A hand press for fruit collects its juice in a cup, which also ties its two handles together. Datum: centre of the base, z up; hinge at -x, handle at +x, spout at -y.

- Hold 250 ml below a lift-out strainer with its floor at z = 47. Its body is 83.6 mm across, widening to 91.5 mm near the top. It hangs by a flange at z = 104.2, whose skirt is 103 mm inside. In pressing, this flange bears down on the cup's rim with 568 N.
- Carry a welded spout and two welded plates, all curved to a 95 mm outside diameter.
- Open into the spout's hollow: lowest point z = 53.7, half widths about 9 mm at z = 59, 14 at z = 70, 17 at z = 83.
- Hinge plate, z 65.5 to 94.5: 368 N upward at x = -80.
- Handle plate, z 65.6 to 93.8: 18.8 N m, lifting the handle.
- Stand without rocking.
- Acid juice, dishwasher.
- 100,000 a year.

The handle's moment sets the wall. Over a plate 28 mm tall, 18.8 N m is about 670 N of push and pull on a curved sheet, so I use 1.5 mm of 316 stainless, which also suits acid and salt.

The cup is drawn. Its blank is about 2.3 times its diameter, too much for one draw, so it is drawn, annealed and redrawn. The base corner has a 12 mm radius, eight thicknesses, for the same reason. Inside, 92 mm across, it holds about 295 ml below the strainer.

The rim turns out to 99.8 mm. That seats the strainer's flange inside its 103 mm skirt and stiffens the mouth. Spread round the rim, the flange's 568 N is under 2 N per mm. The middle of the base is raised 1 mm, so the cup stands on a ring.

The window is pierced after drawing and follows the spout's hollow down to its lowest point, so no juice is trapped there. Above it, 18 mm of wall stays whole.

CAD program (CadQuery, mm):

```python
"""Cup."""

import math

import cadquery as cq

CUP_R, CUP_H = 47.5, 104.2
CUP_T = 1.5  # bears the handle's moment at the seam of its welded plate
CUP_CORNER, CUP_FLARE, CUP_RIM_R = 12, 2, 49.9
BASE_DISH, DISH_R = 1, (24, 30)  # keeps the base from rocking
WINDOW = [(17.3, 86, 3), (14.2, 70, 60), (9.5, 59, 20), (4.6, 53.7, 8)]  # x, z, radius: the opening follows the spout's hollow to its lowest point


def rounded(corners):
    """A closed outline on XZ through corners (x, z, radius)."""
    points = [cq.Vector(x, z) for x, z, _ in corners]
    bends = []
    for i, (_, _, r) in enumerate(corners):
        p = points[i]
        a = (points[i - 1] - p).normalized()
        b = (points[(i + 1) % len(points)] - p).normalized()
        half = a.getAngle(b) / 2
        reach = r / math.tan(half)
        middle = p + (a + b).normalized() * (r / math.sin(half) - r)
        bends.append((p + a * reach, middle, p + b * reach, r))

    last = bends[-1][2]
    outline = cq.Workplane("XZ").moveTo(last.x, last.y)
    for start, middle, end, r in bends:
        outline = outline.lineTo(start.x, start.y)
        if r:
            outline = outline.threePointArc((middle.x, middle.y), (end.x, end.y))
    return outline.close()


def both_sides(corners):
    """Corners of one half, and their mirror image."""
    return [*corners, *[(-u, v, r) for u, v, r in reversed(corners)]]


def cup_shell():
    """A round shell of even thickness, drawn as its underside and its inside."""
    slope = math.atan2(BASE_DISH, DISH_R[1] - DISH_R[0])
    shift = CUP_T * math.tan(slope / 2)
    underside = [
        (0, BASE_DISH, 0),
        (DISH_R[0], BASE_DISH, 10),
        (DISH_R[1], 0, 10),
        (CUP_R, 0, CUP_CORNER),
        (CUP_R, CUP_H - CUP_T, CUP_FLARE),
        (CUP_RIM_R, CUP_H - CUP_T, 0),
    ]
    inside = [
        (CUP_RIM_R, CUP_H, 0),
        (CUP_R - CUP_T, CUP_H, CUP_FLARE + CUP_T),
        (CUP_R - CUP_T, CUP_T, CUP_CORNER - CUP_T),
        (DISH_R[1] + shift, CUP_T, 10 - CUP_T),
        (DISH_R[0] + shift, BASE_DISH + CUP_T, 10 + CUP_T),
        (0, BASE_DISH + CUP_T, 0),
    ]
    return rounded(underside + inside).revolve(360, (0, 0, 0), (0, 1, 0))


window = rounded(both_sides(WINDOW)).extrude(CUP_RIM_R)
cup = cup_shell().cut(window)

result = cup
```
